- Insulates the lower contact arm of a 12 kV breaker pole in air; 75 kV impulse to the earthed truck.
- Datum: the floor of a round collar on the pole's resin housing. The collar is 97 mm in bore and 12 mm deep, and the sleeve is fixed in it for good.
- Inside, on the same axis: a resin cone, 60 mm at the floor and 56 mm at 21.5 mm; a copper arm, 42 mm in diameter up to 39.5 mm, tapering to 35 mm by 43.5 mm, with its tip at 233 mm.
- A plug-in contact grips the arm's last 15 mm. No more than 25 mm of the arm may stay bare.
- It goes on over the tip, after the arm.
- No working load beyond handling. 3,000 a year.

The window for the free end is narrow: between 208 and 218 mm from the collar's floor. I end the sleeve at 211 mm, which leaves 22 mm of arm bare.

It is cast in epoxy by pressure gelation, like resin insulators in general, and bonded into the collar with 0.2 mm of room for adhesive all round. The core has to leave through the wide end, so the bore narrows steadily from 46 to 37 mm, about 1.4 degrees a side. That still clears the arm by 1 mm at the tip.

At the collar the sleeve flares to 96.6 mm and passes round the resin cone. Large radii at the flare avoid a sharp inner corner in the casting. The wall is about 5 mm in the tube's root and 4 mm toward the tip. From tip to collar, the outer surface gives about 200 mm of creepage.

The part in OpenSCAD (millimetres):

```openscad
// Sleeve. Z runs along the arm from the pole's long axis; the collar's floor is at z = 75.

$fn = 180;

FRONT = 87;  // the collar's rim, from the pole's axis
LEDGE = 75;  // the collar's floor, likewise
COLLAR_BORE = 97;
ARM_D = 35;
SLEEVE_OUT = [[COLLAR_BORE - 0.4, LEDGE], [COLLAR_BORE - 0.4, FRONT + 1, 3], [56, 106, 12], [45, 286, 3]];
SLEEVE_IN = [[COLLAR_BORE - 10, LEDGE], [COLLAR_BORE - 11, FRONT - 2, 2], [46, 103, 12], [ARM_D + 2, 286]];

ARC_STEPS = 16;  // facets in each rounded corner

function unit(v) = v / norm(v);
function point(row) = [row[0], row[1]];

// Points of the arc with radius r that rounds corner p between its neighbours.
function arc(before, p, after, r) =
    let (
        u = unit(before - p),
        v = unit(after - p),
        half = acos(u * v) / 2,
        centre = p + unit(u + v) * r / sin(half),
        start = p + u * r / tan(half) - centre,
        from = atan2(start[1], start[0]),
        sweep = -sign(cross(u, v)) * (180 - 2 * half)
    )
    [for (i = [0 : ARC_STEPS])
        let (a = from + sweep * i / ARC_STEPS)
        centre + r * [cos(a), sin(a)]];

// A face through the rows' corners, rounded where a row gives a radius.
module outline(rows) {
    n = len(rows);
    polygon([
        for (i = [0 : n - 1])
            let (p = point(rows[i]))
            each len(rows[i]) == 3
                ? arc(point(rows[(i + n - 1) % n]), p, point(rows[(i + 1) % n]), rows[i][2])
                : [p]
    ]);
}

// Half section of a turned piece.
module section(outside, inside) {
    rows = concat(outside, [for (i = [len(inside) - 1 : -1 : 0]) inside[i]]);
    outline([for (row = rows)
        len(row) == 3 ? [row[0] / 2, row[1], row[2]] : [row[0] / 2, row[1]]]);
}

rotate_extrude()
    section(SLEEVE_OUT, SLEEVE_IN);
```
